This joint links a crank to the push rod of a switch pole. Positions count from the axis of the crank's eccentric, drive open.

- Eccentric: 20 mm, running in a dry bush 23 mm outside and 15 mm wide, which this part holds. It swings 8 degrees each way.
- Crank plates: 16.4 mm apart, one on each side.
- Rod bolt: M12, from above, its tip 19 mm up. It is adjustable and locked by a 6 mm nut; its thread ends 42 mm up.
- Gauge pin: 3 mm thick, upright, 18.5 mm to one side. It is read against this part's underside, 16 mm below the axis.
- In one pole of three, that underside also lands on a damper's button with an 11 mm flat, with about 3,300 N.
- Push on the bolt: 2,700 N; 10,000 operations.
- It rises 16 mm, into a 46 mm hole.
- 1,500 a year.

Everything here follows from what passes close by. The block is 15.88 mm thick, so it has 0.26 mm on each side between the crank plates and still backs the whole 15 mm bush. It is 31 mm wide, which leaves 1.5 mm to the gauge pin.

The push goes from the eccentric up into the bolt, through the steel above the bush. The side walls, 4 mm thick, only carry the pull of opening. Below the bore are 4.5 mm; there the damper's force is squeezed straight between button and eccentric.

The top lies 31.5 mm above the axis. The M12 thread is 15.5 mm deep, so the bolt engages by 12.5 mm and can go 3 mm further for adjustment. The drilling stops 1.8 mm short of the bore; if it broke through, the bush would have no backing where the load is highest. Its bottom must therefore be flat, as drawn: an ordinary drill's point is 3.1 mm long and would come through by 1.3 mm. A flat-bottomed drill finishes the hole, and a bottoming tap the thread.

The lower corners are rounded by 8 mm, which keeps a 15 mm flat for the button. The block is milled from C45 and nickel plated.

The model, in CadQuery:

```python
"""End block."""

import cadquery as cq

BAR_T = 15.88
BLOCK_W, BLOCK_UP, BLOCK_DOWN, BLOCK_TAP, BLOCK_DRILL, BLOCK_CORE = 31, 31.5, 16, 15.5, 18.2, 10.2
SHAFT_BUSH = 23

block = (
    cq.Workplane("XY", origin=(0, 0, -BLOCK_DOWN))
    .box(BLOCK_W, BAR_T, BLOCK_UP + BLOCK_DOWN, centered=(True, True, False))
    .edges("|Y and <Z")
    .fillet(8)
    .edges("|Y and >Z")
    .fillet(4)
)
block = block.faces("<Y").workplane(origin=(0, 0, 0)).hole(SHAFT_BUSH)
block = block.faces(">Z").workplane(origin=(0, 0, BLOCK_UP)).hole(12, BLOCK_TAP)
block = (
    block.faces(">Z")
    .workplane(origin=(0, 0, BLOCK_UP))
    .hole(BLOCK_CORE, BLOCK_DRILL)  # blind, so that the bush is backed over its whole width
)

result = block
```
